The bow of a band saw turns about a vertical mitre axis. A hand lever locks it by squeezing a disc between two jaws. This is the lower jaw, which also carries the mitre stop pin.

Datum: the clamp screw's axis, 165 mm in front of the mitre axis; heights from the top of the post.

- Stand on a post 64 mm wide and 70 mm deep, with M8 threads 21 mm to each side and 8 mm forward.
- Support the disc: radius 140 mm, 10 mm thick, underside at 21 mm, slotted from radius 108 to 128 mm.
- Take the M16 screw, whose tip reaches down to 2 mm. It pulls about 14 kN.
- Meet the upper jaw, 82 mm wide, at 26 mm height, 23 to 38 mm forward.
- Hold the pin's 12 x 20 mm spigot 47 mm rearward. It is turned for setting, then locked, and takes 930 N sideways.
- Chips and cutting fluid; 150 a year.

The jaw has to fill the height from post to disc, take the screw's thread and hold an adjustable pin. I mill it from S355 flat bar to 82 x 103 mm, and 21 mm thick under the disc.

Its rear edge lies 65 mm behind the screw, 100 mm from the mitre axis, so it supports the disc on both sides of the slot. At the front a heel rises 5 mm, to half the disc's thickness. The upper jaw bears on it; without a heel that jaw would tip forward.

Of the pull, 14 x 30.5 / 77.5 = 5.5 kN reaches the disc, 47 mm from the screw. With the screw holes taken off, that bends the jaw to 5,500 x 47 / (36 x 21² / 6) = 98 N/mm².

The M16 thread runs right through. The spigot's hole is reamed in a jig, and an M8 set screw from the side locks the pin at any angle. Two M8 screws hold the jaw, their heads sunk 9 mm.

The model, in OpenSCAD:

```openscad
// Lower lock jaw.

$fn = 96;

DISC_Z = 531;
DISC_T = 10;
STOP_R = 118;
STOP_SPIGOT_D = 12;
STOP_LOCK_Z = 10;
STOP_LOCK_D = 8;
LOCK_Y = -165;
LOCK_W = 82;
LOCK_FRONT = -38;
LOCK_REAR = 65;
LOCK_Z = 510;
LOCK_SCREWS = [[-21, -8], [21, -8]];
LOCK_SINK = 9;
LOCK_HEEL = -23;
LOCK_BORE = 16;
STOP_PIN = [0, -STOP_R - LOCK_Y];
CLEAR = 9;  // clearance hole, M8
COUNTERBORE = 15;
eps = 0.01;

face = DISC_Z - LOCK_Z;

module block(x0, x1, y0, y1, z0, z1) {
    translate([x0, y0, z0])
        cube([x1 - x0, y1 - y0, z1 - z0]);
}

// Through holes along z.
module holes(d, places = [[0, 0]]) {
    for (p = places)
        translate([p[0], p[1], -eps])
            cylinder(d = d, h = face + 2 * eps);
}

difference() {
    union() {
        block(-LOCK_W / 2, LOCK_W / 2, LOCK_FRONT, LOCK_REAR, 0, face);
        block(-LOCK_W / 2, LOCK_W / 2, LOCK_FRONT, LOCK_HEEL, 0, face + DISC_T / 2);
    }

    holes(LOCK_BORE);
    holes(STOP_SPIGOT_D, [STOP_PIN]);
    translate([STOP_PIN[0], STOP_PIN[1], STOP_LOCK_Z])
        rotate([0, 90, 0])
            cylinder(d = STOP_LOCK_D, h = LOCK_W / 2 + eps);

    holes(CLEAR, LOCK_SCREWS);
    for (p = LOCK_SCREWS)
        translate([p[0], p[1], face - LOCK_SINK])
            cylinder(d = COUNTERBORE, h = LOCK_SINK + eps);
}
```
